A stepper motor lifts a wafer tray by half a turn of its shaft and lowers it by turning back. Design what sits on the shaft.

- Shaft: 5 mm, with a flat 0.5 mm deep; the free length for this part is 10 mm.
- The tray's flat anodised aluminium underside rests on it, 14 mm above the shaft's axis when down and 16 mm when up.
- Load from the tray: 20 N. Motor torque: 0.15 N m. The tray must stay up or down without current.
- Two fixed 3 mm pins stand 19 mm to either side of the axis and 3.5 mm above it. Something 4 mm thick, pointing straight out from the shaft, must meet one pin at each end of the half turn.
- No lubricant that could reach a wafer.
- Twelve a year.

A round disc bored off centre does it. With 30 mm diameter and 1 mm of offset the top stands 14 or 16 mm above the shaft. Both ends of the half turn are dead centres, where the load has no lever, so the tray stays put without current.

On the way up the load's largest lever is 1 mm, and friction acts at the 15 mm rim. Phosphor bronze slides on the anodised tray without oil, but dry its friction coefficient is about 0.35: 20 × (1 + 0.35 × 15) = 125 N mm, five sixths of the motor's torque. That lifts the tray with little in hand, and at a coefficient of 0.43 the motor would stall, so try the first cam dry under the full 20 N before the others are made.

The rim comes at most 16 mm from the shaft, and the stop pins begin at 17.5 mm. One radial M4 thread, in line with the shaft, serves twice: a long set screw clamps on the shaft's flat, and its outer end is the 4 mm finger that meets the pins.

The disc is turned, 10 mm wide. The 5.02 mm bore is reamed in a jig, since its offset sets the stroke.

The part in build123d (millimetres):

```python
"""Tray cam."""

from functools import cache
from build123d import *

X, Y, Z = Vector(1, 0, 0), Vector(0, 1, 0), Vector(0, 0, 1)
LEAD_IN = 0.4
CAM = 30
CAM_THROW = 1


def face(origin, out=Z, along=None):
    """A work plane that looks along out."""
    out = Vector(out)
    return Plane(origin=origin, x_dir=along if along is not None else (Y if abs(out.X) > 0.9 else X), z_dir=out)


def level(z):
    return Plane.XY.offset(z)


def boss(plane, points, d, height, mode=Mode.ADD):
    with BuildSketch(plane) as circles:
        with Locations(*points):
            Circle(d / 2)
    extrude(circles.sketch, amount=height, mode=mode)


def drill(plane, points, d, depth):
    boss(plane, points, d, -depth, Mode.SUBTRACT)


def spun(profile, mode=Mode.ADD):
    """Revolves (radius, z) corners about z."""
    with BuildSketch(Plane.XZ) as section:
        Polygon(*profile, align=None)
    revolve(section.sketch, Axis.Z, mode=mode)


def turned(outside, inside=(), edge=LEAD_IN):
    """A stepped round body from (diameter, from z, to z) rows, with every outer corner chamfered."""
    inside = inside or [(0, outside[0][1], outside[-1][2])]
    corners = [(d / 2, z) for d, *ends in outside for z in ends] + [(d / 2, z) for d, *ends in inside for z in ends][::-1]
    profile = []
    for before, here, after in zip(corners[-1:] + corners, corners, corners[1:] + corners[:1]):
        a, b = Vector(*here) - Vector(*before), Vector(*after) - Vector(*here)
        if edge and here[0] > 0 and a.cross(b).Z > 0 and min(a.length, b.length) > 2 * edge + 0.15:
            profile += [tuple(Vector(*here) - a.normalized() * edge)[:2], tuple(Vector(*here) + b.normalized() * edge)[:2]]
        else:
            profile.append(here)
    spun(profile)


@cache
def make_tray_cam():
    """Its bore lies toward +y of its middle."""
    with BuildPart() as part:
        turned([(CAM, 0, 10)])
        drill(level(10), [(0, CAM_THROW)], 5.02, 10)
        drill(face((CAM / 2, CAM_THROW, 5), X), [(0, 0)], 4, CAM / 2)
    return part.part


result = make_tray_cam()
```
